Drips from an ice cream nozzle and crumbs from three topping spouts must land in a tray that lifts out for washing. Sizes count from the nozzle's axis, x to the right, and forward from the panel behind.
- Nozzle 44 mm forward; spouts 22 mm wide at x = 290, 354 and 418, 119 mm forward.
- A hose drips at x = 0, 24 mm forward.
- Two arms, each 3 mm wide and starting at x = -256 and 224, carry the tray. They fall 2° toward the panel and end in hooks 143 mm forward.
- Waste tub below: mouth 173 mm across, middle at x = 0, 94 mm forward.
- Separate plates, welded on, close the ends.
- Daily washing; 300 a year.

Everything that drips lies between the hose at 24 mm and the spouts' far edge at 130 mm, so a trough 140 mm wide catches it all and just fits inside the hooks. It is 710 mm long, from x = -260, just past the left arm, to 450, beyond the last spout. With end plates that stop at the floor, nothing would hold it lengthways: slid 8 mm to the right, its left end would drop off the arm. The end plates' designer is therefore asked to take both 8 mm below the floor. The left one then meets the arm's outer side after 4 mm, while the floor still covers the arm, and the tray stands level when it is put down. To the left it has no stop, and after 21 mm the last spout's crumbs begin to miss it, so it is put back pushed to the right, against the arm.

The arms' 2° drop gives 4.9 mm of fall toward the panel. A 16 mm drain therefore sits near the back, 20 mm from the edge and in line with the nozzle, where it is still over the tub's mouth. The back wall is 45 mm high against splashes on the panel; the front is 28 mm, easier to reach over. Lengthways the floor is level, so a film stays behind until washing. It is folded from 0.91 mm 304 sheet, about 1 kg, and passivated after welding. Bare sheet edges can cut the hands that lift and wash it every day, so the walls' tops and the drain are rounded to 0.3 mm on both sides. The end plates' designer is asked for the same on their free edges, and the corners are dressed after welding, before passivating.

The model, in OpenSCAD:

```openscad
// Drip tray. y runs along it from its left end, and its back lies at -x.

$fn = 96;

T09 = 0.91;
BEND_R = 1;  // inside the folds of T09 sheet
DRIP_TRAY_X = [-260, 450];
DRIP_TRAY = [140, 28, 45];
DRAIN = [16, 20];
TRAY_EDGE_R = 0.3;  // on the edges that hands meet
eps = 0.01;

left = DRIP_TRAY_X[0];
right = DRIP_TRAY_X[1];
deep = DRIP_TRAY[0];
front = DRIP_TRAY[1];
back = DRIP_TRAY[2];
d = DRAIN[0];
off = DRAIN[1];

// How far a fold reaches into the sheet, from the outer corner.
function setback(t) = BEND_R + t;

// Points of a quarter arc or the like, from angle a to angle b.
function arc(centre, r, a, b, n = $fn / 4) =
    [for (i = [0:n]) let (q = a + (b - a) * i / n) centre + r * [cos(q), sin(q)]];

// A floor w wide on z = 0 that runs from y = 0 to length, with a wall at each side.
// The top edges of the walls are rounded by edge_r.
module channel(t, w, length, left, right, edge_r) {
    outer = setback(t);
    x = w / 2;
    translate([0, length, 0])
        rotate([90, 0, 0])
            linear_extrude(length)
                polygon(concat(
                    // outside of the folds
                    arc([outer - x, outer], outer, 180, 270),
                    arc([x - outer, outer], outer, 270, 360),
                    // top of the right wall
                    arc([x - edge_r, right - edge_r], edge_r, 0, 90),
                    arc([x - t + edge_r, right - edge_r], edge_r, 90, 180),
                    // inside of the folds
                    arc([x - outer, outer], BEND_R, 360, 270),
                    arc([outer - x, outer], BEND_R, 270, 180),
                    // top of the left wall
                    arc([t - x - edge_r, left - edge_r], edge_r, 0, 90),
                    arc([edge_r - x, left - edge_r], edge_r, 90, 180)
                ));
}

// Cutter for a hole through a sheet on z = 0, with both rims rounded by edge_r.
module rounded_hole(d, t, edge_r) {
    rim = d / 2 + edge_r;
    rotate_extrude()
        polygon(concat(
            [[0, -eps], [rim, -eps]],
            arc([rim, edge_r], edge_r, 270, 180),
            arc([rim, t - edge_r], edge_r, 180, 90),
            [[rim, t + eps], [0, t + eps]]
        ));
}

difference() {
    channel(T09, deep, right - left, back, front, TRAY_EDGE_R);
    translate([off - deep / 2, -left, 0])
        rounded_hole(d, T09, TRAY_EDGE_R);  // over the waste tub
}
```
